This is the side of the robot that customers see first: the outer cover of an upright, from the base to the shoulder. One part for both sides, 1,000 a year. Datum, in mm: x out from the robot's middle, y up along the upright, z forward from its middle.

- Steel tube, 20 x 40, centre x 205.5, stepping out to 221.5 between y 370 and 420 and back between 865 and 915. Foam pads 1.5 thick on its outer face should be squeezed by a third.
- The inner cover meets yours 5.5 outside the tube's centre; 75 deep. Its screw wells end 3 outside the tube's centre, at y 275, 520, 740 and 935, z ±27.5, for 2.9 x 9.5 screws with 7 left to bite.
- Shoulder seam: from (211, 1013) up to a peak at (118, 1068). A collar takes over 22 before the peak.
- At the foot, y 176, the base's side is at x 227 and must be overlapped.

Load: knocks and leaning.

The cover is one long visible surface that turns over the shoulder, so it is moulded in white ABS with 2.5 mm walls. Symmetry front to back lets one mould make both sides.

For most of its length it stands 8 mm outside the seam. That puts its inner face 1 mm from the tube, which squeezes the 1.5 mm pads by a third and stops the long wall from drumming. Below y 300 it flares out by 13 mm, so the foot's inner face passes the base's side with about 2.5 mm to spare.

Eight bosses meet the wells of the inner cover. They are 6 mm across at the tip, with cored holes 8.4 mm deep for the 7 mm of screw, so no screw shows from outside. At the top the cover follows the shoulder with a 20 mm seam radius and ends just short of the collar. A 46 x 5 mm slot lies near the foot, at y 335.

CAD program (CadQuery, mm):

```python
"""Outer cover."""

import math
import cadquery as cq

PILOT_D = 2.3
BOSS_D = 7
WALL, DRAFT = 2.5, 1  # of the mouldings
BASE_W = 454
FRAME_DEPTH = 75
TUBE_X = 205.5
JOG = 16
JOGS = (370, 420, 865, 915)
COVER_SEAM = 5.5
COVER_OUT = 13.5
COVER_R = 30
OUTER_EDGE = 6
FOOT_Y, FLARE_Y, FLARE = 176, 300, 13
FOOT_SLOT = (46, 5, 335)  # length, width, middle
COVER_STATIONS, COVER_BOSS_Z, BOSS_MEET = (275, 520, 740, 935), 27.5, 3
SEAM_X = TUBE_X + COVER_SEAM
SHOULDER = (SEAM_X, 1013)
PEAK = (118, 1068)
COLLAR_LAP = 22
SEAM_RADII = (20, 7, 16)


def sin(angle):
    return math.sin(math.radians(angle))


def cos(angle):
    return math.cos(math.radians(angle))


def tan(angle):
    return math.tan(math.radians(angle))


def line_through(plane, points, radii):
    """A line through the points with its corners rounded."""
    points = [cq.Vector(*p) for p in points]
    line = cq.Workplane(plane).moveTo(points[0].x, points[0].y)
    for before, p, after, r in zip(points, points[1:], points[2:], radii[1:]):
        if not r:
            line = line.lineTo(p.x, p.y)
            continue
        a, b = (p - before).normalized(), (after - p).normalized()
        half_turn = a.getAngle(b) / 2
        reach = r * math.tan(half_turn)
        start, end = p - a * reach, p + b * reach
        middle = p + (b - a).normalized() * (r / math.cos(half_turn) - r)
        line = line.lineTo(start.x, start.y).threePointArc(middle, end)
    return line.lineTo(points[-1].x, points[-1].y)


def peg(d, height, at):
    """A boss: d across at its tip, which lies at the location, and widening along x."""
    return cq.Solid.makeCone(d / 2, d / 2 + height * tan(DRAFT), height, cq.Vector(*at), cq.Vector(1, 0, 0))


def pilot(depth, at):
    """A cored hole for a thread-forming screw, from the location along x."""
    taper = depth * tan(0.6) / 2
    return cq.Solid.makeCone(PILOT_D / 2 + taper, PILOT_D / 2 - taper, depth, cq.Vector(*at), cq.Vector(1, 0, 0))


def jog_points(x, y0, y1):
    """The line of an upright, which steps outward between the base and the shoulder."""
    return [(x, y0), *[(x + JOG * out, y) for out, y in zip((0, 1, 1, 0), JOGS)], (x, y1)]


def tube_x(y):
    return TUBE_X + JOG * (JOGS[1] <= y <= JOGS[2])


def swept_channel(points, radii, far, depth, edge, inset):
    """A cover's body along a line. Its closed face lies far to the right of the line, and it is depth deep."""

    def half(n):
        return FRAME_DEPTH / 2 - inset - n * tan(DRAFT)

    top, rim = far - inset, far - depth - bool(inset)
    section = [(rim, -half(rim)), (top, -half(top)), (top, half(top)), (rim, half(rim))]
    way = (cq.Vector(*points[1]) - cq.Vector(*points[0])).normalized()
    start = cq.Plane(origin=(*points[0], 0), xDir=way.cross(cq.Vector(0, 0, 1)), normal=way)
    path = line_through("XY", points, radii)
    return (
        line_through(start, section, (0, edge - inset, edge - inset, 0))
        .close()
        .sweep(path, transition="transformed")
    )


SLOPE = (cq.Vector(*PEAK) - cq.Vector(*SHOULDER)).normalized()


def slope_point(down):
    """The point on the seam that lies so far down the shoulder from its peak."""
    return (cq.Vector(*PEAK) - SLOPE * down).toTuple()[:2]


OUTER_SEAM = [*jog_points(SEAM_X, FLARE_Y, SHOULDER[1])[1:], slope_point(COLLAR_LAP - 10)]
OUTER_RADII = [*[COVER_R] * 4, SEAM_RADII[0], 0]


def outer_skin(inset=0.0):
    """The white cover, which flares over the base at its foot."""
    points = [
        (SEAM_X + FLARE * (FLARE_Y - FOOT_Y + 20) / (FLARE_Y - FOOT_Y), FOOT_Y - 20),
        (SEAM_X, FLARE_Y),
        *OUTER_SEAM,
    ]
    return swept_channel(points, [0, 200, *OUTER_RADII], COVER_OUT - COVER_SEAM, 24, OUTER_EDGE, inset)


def beyond(point, way):
    """All that lies on the far side of a cut through the point, square to the frame."""
    plane = cq.Plane(origin=(*point, 0), xDir=(0, 0, 1), normal=way)
    return cq.Workplane(plane).rect(200, 160).extrude(80)


OUTER_ENDS = [((SEAM_X, FOOT_Y), (sin(DRAFT), -cos(DRAFT), 0)), (slope_point(COLLAR_LAP + 0.2), SLOPE)]


def outside_seam():
    """All that lies outside the seam of the white cover; at its foot the seam steps out over the base's side."""
    lap, far = BASE_W / 2 + 0.5, PEAK[1] + 100
    points = [(lap, 0), (lap, FOOT_Y + 12), (SEAM_X, FOOT_Y + 28), *OUTER_SEAM, (0, far), (BASE_W, far), (BASE_W, 0)]
    return line_through("XY", points, [0, 0, 0, *OUTER_RADII, 0, 0, 0]).close().extrude(BASE_W, both=True)


reach = COVER_OUT - BOSS_MEET
cover = outer_skin().cut(outer_skin(WALL)).intersect(outside_seam())
for end in OUTER_ENDS:
    cover = cover.cut(beyond(*end))

for s in (-1, 1):  # the flare keeps the frame's depth
    side = cq.Plane(
        origin=(SEAM_X, 0, s * (FRAME_DEPTH / 2 + 0.01)),
        xDir=(0, 1, 0),
        normal=(sin(DRAFT), 0, s * cos(DRAFT)),
    )
    cover = cover.cut(cq.Workplane(side).box(FLARE_Y, 60, 5, centered=(False, True, False)))

for y in COVER_STATIONS:
    flare = FLARE * max(FLARE_Y - y, 0) / (FLARE_Y - FOOT_Y)
    for s in (-1, 1):
        at = (tube_x(y) + BOSS_MEET, y, s * COVER_BOSS_Z)
        cover = cover.union(peg(BOSS_D - 1, reach + flare - 1.5, at)).cut(pilot(reach - WALL + 0.4, at))

cover = cover.cut(cq.Workplane("YZ").center(FOOT_SLOT[2], 0).slot2D(*FOOT_SLOT[:2]).extrude(BASE_W))

result = cover
```
